This side wall carries one end of a welding positioner's tilting cradle and one end of its drive shaft; 60 are needed a year. Positions are (forward, up) in mm from the tilt axis. The wall stands on a leg at -860 and may reach back to -970. A 340 mm long bearing seat is welded to its edge, 170 mm behind and below the axis, with its normal 30° above level; it brings 20 kN, acting 50 mm inboard of the wall's middle. At (-348, -348) sits a shaft housing with a 125 mm spigot, a 220 mm flange and six M8 screws on a 150 mm circle, loaded with 15 kN. A switch cabinet hangs outside on M8 at (-910 and -530, -165 and -495) and (-570, -495). Two M25 cable entries lie at (-640 and -700, -590), and two M5 clips at (-414 and -267, -19). At full tilt the table's underside lies 131 mm from the axis, along a line 60° to the floor.

The seat's load acts off the wall's middle and bends it: 20 kN x 50 mm = 1.0 kN·m. If only the 340 mm under the seat carries it, 20 mm plate sees 44 MPa. At 10 mm that would be 176 MPa beside a weld. So the wall is 20 mm S235, laser-cut in one piece.

The front edge runs parallel to the fully tilted table, 95 mm from the axis, which leaves 36 mm. Below, it turns forward through a 50 mm radius to a low toe. The upper edge is cut at the seat's own angle, so the seat lies along it.

The housing needs a true face, which welding would spoil. A 222 mm circle is therefore faced 3 mm deep, and the 125 mm bore cut, in the welded frame. The 17 mm left carry 15,000 / (125 x 17) = 7 MPa. All the screw holes are tapped straight into the plate, so no nuts are needed inside.

CAD program (CadQuery, mm):

```python
"""Near wall."""

import math
import cadquery as cq

AXIS_Z = 1030  # tilt axis above the floor
TILT_RANGE = 120
HEAVY = 20
LIGHT = 6
LIGHT_BEND = 8
LEG_H = 150
REAR_X = -970
LEG_TOP = HEAVY + LEG_H
WALL_TOP = 75
WALL_EDGE = 95  # front edge from the tilt axis; it lies parallel to the fully tilted table
APRON_X = 220
APRON_Z = 240
APRON_SLOPE = 9
NOTCH_R = 50
SPOT = 3  # the seats of housings and trunnions are faced so deep, measured from the weldment's middle plane
SHIM_T = 2
SEAT_ANGLE = 30  # the seat's normal above level
SEAT_T = 28
SEAT_DROP = 140
SEAT_UNDER = SEAT_DROP + SHIM_T + SEAT_T
MODULE = 6
SECTOR_TEETH = 146
PINION_TEETH = 18
MESH_ANGLE = 225  # where the cross shaft lies, seen from the tilt axis
TILT_CENTRES = MODULE * (SECTOR_TEETH + PINION_TEETH) / 2
HOUSING_FLANGE_D = 220
HOUSING_PCD = 150
HOUSING_D, HOUSING_SPOT_D = 125, HOUSING_FLANGE_D + 2
CABINET_X = -720
CABINET_Z = 700
FRAME_EARTH_AT = (150, -165)  # a fifth standoff earths the frame
PLATE_SCREWS = [*((x, y) for x in (-190, 190) for y in (-165, 165)), FRAME_EARTH_AT]
WALL_GLANDS = [(-640, 440), (-700, 440)]
CONDUIT_D, CONDUIT_Z, CONDUIT_CLIPS = 16, 1027, (-414, -267)


def polar(r, angle):
    return r * math.cos(math.radians(angle)), r * math.sin(math.radians(angle))


def circle_of(d, count, start=0):
    return [polar(d / 2, start + 360 * k / count) for k in range(count)]


def meet(p, p_angle, q, q_angle):
    """Where two lines cross, each given by a point and its direction."""
    (a, b), (c, d) = polar(1, p_angle), polar(1, q_angle)
    run = ((q[0] - p[0]) * d - (q[1] - p[1]) * c) / (a * d - b * c)
    return p[0] + run * a, p[1] + run * b


def clip_reach(d):
    """From a P-clip's bundle to its screw."""
    return d / 2 + 8


SHAFT_AT = polar(TILT_CENTRES, MESH_ANGLE)
HOUSING_SCREWS = circle_of(HOUSING_PCD, 6, MESH_ANGLE)
EDGE_POINT, EDGE_ANGLE = polar(WALL_EDGE, 90 - TILT_RANGE), 180 - TILT_RANGE
SEAT_POINT = polar(SEAT_UNDER, 180 + SEAT_ANGLE)
APRON_CORNER = (APRON_X, APRON_Z - AXIS_Z)
NOTCH = meet(APRON_CORNER, -APRON_SLOPE, EDGE_POINT, EDGE_ANGLE)
WALL_OUTLINE = [(REAR_X, LEG_TOP - AXIS_Z), (APRON_X, LEG_TOP - AXIS_Z), APRON_CORNER, NOTCH, meet(EDGE_POINT, EDGE_ANGLE, SEAT_POINT, 90 + SEAT_ANGLE),
                meet((0, WALL_TOP), 0, SEAT_POINT, 90 + SEAT_ANGLE), (REAR_X, WALL_TOP)]

WALL_CABINET_HOLES = [(CABINET_X + x, CABINET_Z + y - AXIS_Z) for x, y in PLATE_SCREWS]
WALL_GLAND_HOLES = [(x, z - AXIS_Z) for x, z in WALL_GLANDS]
WALL_CLIP_HOLES = [(x, CONDUIT_Z - AXIS_Z - clip_reach(CONDUIT_D)) for x in CONDUIT_CLIPS]

wall = (
    cq.Workplane("XY")
    .polyline(WALL_OUTLINE)
    .close()
    .extrude(HEAVY)
    .edges("|Z")
    .edges(cq.selectors.NearestToPointSelector((*NOTCH, HEAVY / 2)))
    .fillet(NOTCH_R)
    .edges("|Z")
    .edges(cq.selectors.NearestToPointSelector((*APRON_CORNER, HEAVY / 2)))
    .fillet(LIGHT_BEND + LIGHT)
)

wall = (
    wall.faces(">Z")
    .workplane(origin=(*SHAFT_AT, 0))
    .cboreHole(HOUSING_D, HOUSING_SPOT_D, SPOT)
    .pushPoints(HOUSING_SCREWS)
    .hole(8)
)

wall = (
    wall.faces(">Z")
    .workplane(origin=(0, 0, 0))
    .pushPoints(WALL_CABINET_HOLES)
    .hole(8)
    .pushPoints(WALL_GLAND_HOLES)
    .hole(25)  # M25 x 1.5 for the glands
    .pushPoints(WALL_CLIP_HOLES)
    .hole(5)
)

result = wall
```
